Children will carry a robot by its servo leads, so the lead needs a grip where it leaves the case. Distances are from the outer face of the case wall, on the lead's centreline.
- Lead: three wires side by side, each 1.2 mm, threaded through before soldering.
- Wall: 1.07 mm thick. The opening is 5.4 mm wide and closes to 2.4 mm high when the cover is fitted; the relief is laid in before that.
- Room inside: 4 mm inward, 8 mm wide, 1.7 mm below the centreline, 4 mm above.
- Room outside: 7 mm outward, 2.9 mm below.
- A pull must not reach the solder joints, and the lead must not kink at the exit.
- Dry indoor use, 100,000 a year.

Closing the cover can do the clamping, so the relief is a soft TPE moulding a little too big for its opening. Its neck is 2.7 mm high and is squeezed to 2.4 mm.

The slot for the wires is 3.6 × 1.05 mm, lower than the 1.2 mm wires. Four pairs of rounded ribs narrow it to 0.7 mm and bite into the insulation. How hard a pull they hold is still to be tested.

The pull then goes into the wall. A keeper 7.8 mm wide and 1.6 mm thick sits behind it, 1.2 mm wider than the neck on each side and 1.2 mm higher. It doesn't reach lower, where the room ends. Outside, a flange of 7.1 × 4 mm covers the opening. From it a boot tapers over 3.9 mm to 5.1 × 2.6 mm, so it bends more easily toward the tip and spreads the bend in the lead.

The part in CadQuery (millimetres):

```python
"""Strain relief. The lead runs along X; the origin lies on the outer face of the case wall."""

import math
import cadquery as cq

DRAFT = 0.5
LOWER_SEAM, UPPER_SEAM = 5, 25.6
DECK_UNDER = 22.7
ROOM_INSET = 1.4  # from the case's widest outline to the inside of its wall, at the height DECK_UNDER
WIRE_D = 1.2
FLANGE_W, FLANGE_H, FLANGE_T = 7.1, 4, 1.4
BOOT_W, BOOT_H, BOOT_TIP_W, BOOT_TIP_H, BOOT_L = 6.3, 3.3, 5.1, 2.6, 3.9
PARTING_W, PARTING_PROUD = 0.25, 0.08  # the mould's seam along both sides of the boot
GROOVE_W, GROOVE_H = 5.4, 2.7
KEEPER_W, KEEPER_T, KEEPER_RISE = 7.8, 1.6, 1.2  # it catches behind the wall at both sides and above
SLOT_H = 1.05
GRIP_XS, GRIP_L, GRIP_H = (-0.9, 0.2, 1, 2.1), 0.5, 0.7  # ribs in the slot bite into the lead
SLOPE = math.tan(math.radians(DRAFT))


def taper_at(z):
    """How far the outer wall has drawn in from the upper seam."""
    return abs(z - UPPER_SEAM) * SLOPE


def lead_slot(start, end):
    """The lead's way through the relief, between its grip ribs."""
    ribs = (
        cq.Workplane("XZ")
        .pushPoints([(x, side * SLOT_H / 2) for side in (1, -1) for x in GRIP_XS])
        .ellipse(GRIP_L / 2, (SLOT_H - GRIP_H) / 2)
        .extrude(2 * WIRE_D, both=True)
    )
    return (
        cq.Workplane("YZ")
        .workplane(offset=start)
        .slot2D(3 * WIRE_D, SLOT_H)
        .extrude(end - start)
        .cut(ribs)
    )


wall = ROOM_INSET - (DECK_UNDER - LOWER_SEAM) * SLOPE - taper_at(LOWER_SEAM) + 0.05

flange = (
    cq.Workplane("XY")
    .box(FLANGE_T, FLANGE_W, FLANGE_H)
    .edges()
    .fillet(0.6)
    .translate((-FLANGE_T / 2, 0, 0))
)

boot_root = cq.Sketch().rect(BOOT_W, BOOT_H).vertices().fillet(0.6)
boot_tip = cq.Sketch().rect(BOOT_TIP_W, BOOT_TIP_H).vertices().fillet(0.6)
boot = (
    cq.Workplane("YZ")
    .workplane(offset=-FLANGE_T + 0.3)
    .placeSketch(boot_root, boot_tip.moved(cq.Location((0, 0, -BOOT_L - 0.3))))
    .loft()
    .faces("<X")
    .edges()
    .fillet(0.3)
)

root, tip = (-FLANGE_T + 0.3, BOOT_W / 2 + PARTING_PROUD), (-FLANGE_T - BOOT_L + 0.3, BOOT_TIP_W / 2 + 1.5 * PARTING_PROUD)
parting = (
    cq.Workplane("XY")
    .workplane(offset=-PARTING_W / 2)
    .polyline([root, tip, (tip[0], -tip[1]), (root[0], -root[1])])
    .close()
    .extrude(PARTING_W)
)

groove = cq.Workplane("YZ").rect(GROOVE_W, GROOVE_H).extrude(wall)

keeper = (
    cq.Workplane("YZ")
    .workplane(offset=wall)
    .center(0, KEEPER_RISE / 2)
    .rect(KEEPER_W, GROOVE_H + KEEPER_RISE)
    .extrude(KEEPER_T)
    .edges("|X")
    .fillet(0.5)
)

result = (
    flange.union(boot)
    .union(parting)
    .union(groove)
    .union(keeper)
    .cut(lead_slot(-FLANGE_T - BOOT_L, wall + KEEPER_T))
)
```
